Two hydraulic legs of a shaking table stand on each pedestal, on ball joints. Datum: machine centre at floor level, x outward through the pedestal, z up.

- Ball centres: (987, ±198, 208).
- Each joint's axis rises at 56° and is turned 130° from the outward direction, toward its own side.
- A joint's flange is 254 mm across. Its back lies 59 mm behind the ball centre and has a 45° conical pilot, 165.92 mm wide and 15 mm high, and twelve M12 screws on a 220 mm circle.
- Each leg pushes and pulls with 54 kN, reversing at up to 100 Hz.
- The pedestal stands on a steel plate whose top is at z = 38.1. The plate has an opening up to x = 840 and ends at x = 1,295.
- M24 anchors with spherical washers come up at (910, ±46) and are tightened from above with a 36 mm socket.
- 36 are needed a year.

Reversing loads at two skew angles want a stiff, solid support with both seats cut accurately to each other. A block of S235, 286 x 564 x 229 mm, gives that and welds well to the base. It is milled before welding, while it still fits an ordinary machine.

Two sloping roofs carry the flanges, square to the joints' axes. Each has a conical recess, 0.5 mm deeper than the pilot and 0.08 mm wider, so the flange lands on its flat face. Twelve M12 threads, 23 mm deep, surround it.

The anchors pass through the nose, between the seats. Their wells are 60 mm wide, enough for the 36 mm socket, and end at z = 125 in a drill cone that seats the spherical washer. This clamps the block itself to the concrete, so the weld doesn't carry the whole pull.

A narrow ridge remains between the roofs, and the back slopes steeply. Sharp edges above the foot are broken by 0.5 mm. So are the two front corners: they stand only 6 mm above the 18 mm weld, but a hand can still meet them there.

The part in CadQuery (millimetres):

```python
"""Pedestal."""

import math
import cadquery as cq

Y, Z = cq.Vector(0, 1, 0), cq.Vector(0, 0, 1)
EDGE_BREAK = 0.5  # on the sharp edges that a hand meets
LOWER_BALL, LOWER_SLOPE = (987, 198, 208), (56, 130)
BASE_T = 38.1
ANCHOR_D = 25
WELL_AT, WELL_D, WELL_SEAT_Z = (910, 46), 60, 125  # the seat's cone takes a spherical washer, DIN 6319 C
PEDESTAL_R, PEDESTAL_W, PEDESTAL_H = (857.7, 915, 1143.45), 564, 228.6  # nose, flank, back
PEDESTAL_EAVE, PEDESTAL_RAKE, RIDGE_W = 155, 22, 55
PEDESTAL_WELD = 18
SOCKET_BACK = -59
SOCKET_SCREW_R = 110
PILOT_D = 166
PILOT_H = 15
PILOT_PLAY = 0.5
SCREWS = 12
SCREW_PHASE = 15
TAP_D, TAP_DEPTH = 12, 23
TAP_DRILL_D, TAP_DRILL_DEPTH = 10.2, 27
TIP_SLOPE = math.tan(math.radians(118 / 2))  # radius over height of a drill's tip


def slope(elevation, azimuth):
    e, a = math.radians(elevation), math.radians(azimuth)
    return cq.Vector(math.cos(e) * math.cos(a), math.cos(e) * math.sin(a), math.sin(e))


def socket_face(side):
    """The sloping face under a ball joint, on the side +1 or -1; x points up the face."""
    x, y, z = LOWER_BALL
    elevation, azimuth = LOWER_SLOPE
    normal = slope(elevation, side * azimuth)
    return cq.Plane(cq.Vector(x, side * y, z) + normal * SOCKET_BACK, Z - normal * normal.z, normal)


def turned(points):
    """A solid turned about z from its half section (radius, z)."""
    return cq.Workplane("XZ").polyline(points).close().revolve(360, (0, 0), (0, 1))


PEDESTAL_SOCKETS = [socket_face(side) for side in (1, -1)]
PEDESTAL_PLAN = [(PEDESTAL_R[0], 0), (PEDESTAL_R[1], -PEDESTAL_W / 2), (PEDESTAL_R[2], -PEDESTAL_W / 2), (PEDESTAL_R[2], PEDESTAL_W / 2), (PEDESTAL_R[1], PEDESTAL_W / 2)]
PEDESTAL_BACK = cq.Plane((PEDESTAL_R[2], 0, PEDESTAL_EAVE), Y, slope(PEDESTAL_RAKE, 0))
_roof = PEDESTAL_SOCKETS[0]
PEDESTAL_RIDGE = cq.Plane(
    (_roof.origin.x, RIDGE_W / 2, _roof.origin.z + (_roof.origin.y - RIDGE_W / 2) * _roof.zDir.y / _roof.zDir.z),
    Y,
    (_roof.zDir.x, 0, _roof.zDir.z),
)


def pedestal_block():
    block = cq.Workplane("XY", origin=(0, 0, BASE_T)).polyline(PEDESTAL_PLAN).close().extrude(PEDESTAL_H)
    for plane in (PEDESTAL_BACK, PEDESTAL_RIDGE, *PEDESTAL_SOCKETS):
        block = block.cut(cq.Workplane(plane).rect(2000, 2000).extrude(1000))
    return block


def pedestal_edges(block):
    """Those that turn by more than 60 degrees, and reach above the weld round its foot."""
    faces = block.faces().vals()
    edges = []
    for edge in block.edges().vals():
        if edge.BoundingBox().zmax > BASE_T + PEDESTAL_WELD:
            a, b = [face.normalAt() for face in faces if any(edge.isSame(e) for e in face.Edges())]
            if math.degrees(a.getAngle(b)) > 60:
                edges.append(edge)
    return edges


part = pedestal_block()
part = part.newObject(pedestal_edges(part)).chamfer(EDGE_BREAK)

# The conical pilot and the tapped holes in the sloping face that a socket flange stands on.
pilot = turned([
    (0, 1),
    (PILOT_D / 2 + 1, 1),
    (PILOT_D / 2 - PILOT_H - PILOT_PLAY, -PILOT_H - PILOT_PLAY),
    (0, -PILOT_H - PILOT_PLAY),
]).val()
tap = turned([
    (0, 2),
    (TAP_D / 2, 2),
    (TAP_D / 2, -TAP_DEPTH),
    (TAP_DRILL_D / 2, -TAP_DEPTH),
    (TAP_DRILL_D / 2, -TAP_DRILL_DEPTH),
    (0, -TAP_DRILL_DEPTH - TAP_DRILL_D / 2 / TIP_SLOPE),
]).val()
for face in PEDESTAL_SOCKETS:
    taps = (
        cq.Workplane(face)
        .polarArray(SOCKET_SCREW_R, SCREW_PHASE, 360, SCREWS)
        .eachpoint(lambda at: tap.moved(at), useLocalCoordinates=True)
    )
    part = part.cut(cq.Workplane(obj=pilot.moved(face.location))).cut(taps)

# The anchor holes, each with a well for its nut and washer.
well = turned([
    (0, BASE_T + PEDESTAL_H + 0.5),
    (WELL_D / 2, BASE_T + PEDESTAL_H + 0.5),
    (WELL_D / 2, WELL_SEAT_Z),
    (ANCHOR_D / 2, WELL_SEAT_Z - (WELL_D - ANCHOR_D) / 2 / TIP_SLOPE),
    (ANCHOR_D / 2, BASE_T - 1),
    (0, BASE_T - 1),
])
for side in (1, -1):
    part = part.cut(well.translate((WELL_AT[0], side * WELL_AT[1], 0)))

result = part
```
